Requirements for the carrier of a motor's angle magnet, in a robot joint with two nested magnets:

- It sits on the end of the motor shaft and turns at 4,545 rpm. From the shaft's shoulder, z = 0, rearward: 0.9 mm plain at 9 mm, then M9 x 0.35 up to the shaft's end at z = 2.
- It carries a steel ring, 18 mm bore and 21.46 mm outside, with a ring magnet of 25 mm outside around it. Both are 1.8 mm thick, with front faces at z = 2.3, and must run true.
- In the centre a second magnet, 11 mm across, turns at another speed from z = 2.3 on. Its field must not be drawn away. It is screwed on a tube inside the motor shaft, and is taken off before the carrier.
- A fixed plate with a 15 mm bore lies from z = -0.3 to 1.2.
- It must come off for brake service without heat or broken bonds, and nothing can grip its rim.

Quantity: 1,500 a year.

The inner magnet rules out ordinary steel, so the hub is stainless 303, turned. Neck, bore and thread are cut in one chucking, and the steel ring's seat with the neck held in a collet.

A 13.2 mm neck passes through the fixed plate with 0.9 mm around it. Behind the plate the hub widens to a 24 mm disc, 0.8 mm thick, with 0.3 mm of air to the plate. The disc's rear face at z = 2.3 supports the steel ring and most of the magnet. A 17.98 mm pilot centres the ring.

A thread alone centres poorly. The first 1.1 mm of the bore is therefore plain, 9.02 mm, and fits the shaft's plain band. The thread behind it is only 0.9 mm long, which is enough to hold a light wheel against the shoulder. It is tightened to 0.4 N m with removable thread locker, so that the motor's reversals don't loosen it. From z = 2 the bore opens to 11.8 mm, so the inner magnet turns inside it with 0.4 mm all round.

Two 1.5 mm holes on a 15 mm circle take a pin driver, so the hub unscrews with its magnet still bonded.

The part in CadQuery (millimetres):

```python
"""Encoder hub. Screwed on the motor shaft. It is not magnetic, so the inner magnet keeps its field."""

import math
import cadquery as cq

EDGE = 0.15  # broken edge
LEAD = 0.3  # lead-in chamfer
PILOT_PLAY = 0.02  # added to the plain bore that fits over the shaft's 9 mm band
RETAIN = 0.02  # gap for retaining compound, where the seat also centres
HUB_THREAD = (9, 0.35)
HUB_PLAIN = 1.1
YOKE_BORE = 18
HUB_NECK_D, HUB_NECK_L, HUB_DISC_D, HUB_DISC_T, HUB_SEAT_L, HUB_PILOT, HUB_RECESS_D = 13.2, 1.5, 24, 0.8, 2, 0.8, 11.8
HUB_PIN_D, HUB_PIN_PCD, HUB_PIN_ANGLES = 1.5, 15, (0, 180)  # for a pin driver
HUB_L = HUB_NECK_L + HUB_DISC_T + HUB_PILOT


def land(d, z0, z1, front=0, rear=0):
    """One diameter of a turned profile from z0 to z1, with the chamfers of its two ends, as corners (diameter, z, chamfer)."""
    return [(d, z0, front), (d, z1, rear)]


HUB_OUTSIDE = (land(HUB_NECK_D, 0, HUB_NECK_L, front=LEAD) + land(HUB_DISC_D, HUB_NECK_L, HUB_L - HUB_PILOT)
               + land(YOKE_BORE - RETAIN, HUB_L - HUB_PILOT, HUB_L, rear=EDGE))
HUB_INSIDE = (land(HUB_THREAD[0] + PILOT_PLAY, 0, HUB_PLAIN, front=0.1) + land(HUB_THREAD[0], HUB_PLAIN, HUB_SEAT_L)
              + land(HUB_RECESS_D, HUB_SEAT_L, HUB_L, rear=EDGE))


def chamfered(corners):
    """A closed run of corners (diameter, z, chamfer) as points (radius, z)."""
    points = []
    for k, (d, z, size) in enumerate(corners):
        if not size:
            points.append((d / 2, z))
            continue
        for d1, z1, _ in (corners[k - 1], corners[(k + 1) % len(corners)]):
            share = size / math.hypot((d1 - d) / 2, z1 - z)
            points.append(((d + (d1 - d) * share) / 2, z + (z1 - z) * share))
    return points


def polar(radius, angle):
    return radius * math.cos(math.radians(angle)), radius * math.sin(math.radians(angle))


hub = (
    cq.Workplane("XZ")
    .polyline(chamfered(HUB_OUTSIDE + HUB_INSIDE[::-1]))
    .close()
    .revolve(360, (0, 0), (0, 1))
    .faces(">Z")
    .workplane(origin=(0, 0, HUB_L))
    .pushPoints([polar(HUB_PIN_PCD / 2, angle) for angle in HUB_PIN_ANGLES])
    .hole(HUB_PIN_D)
)

result = hub
```
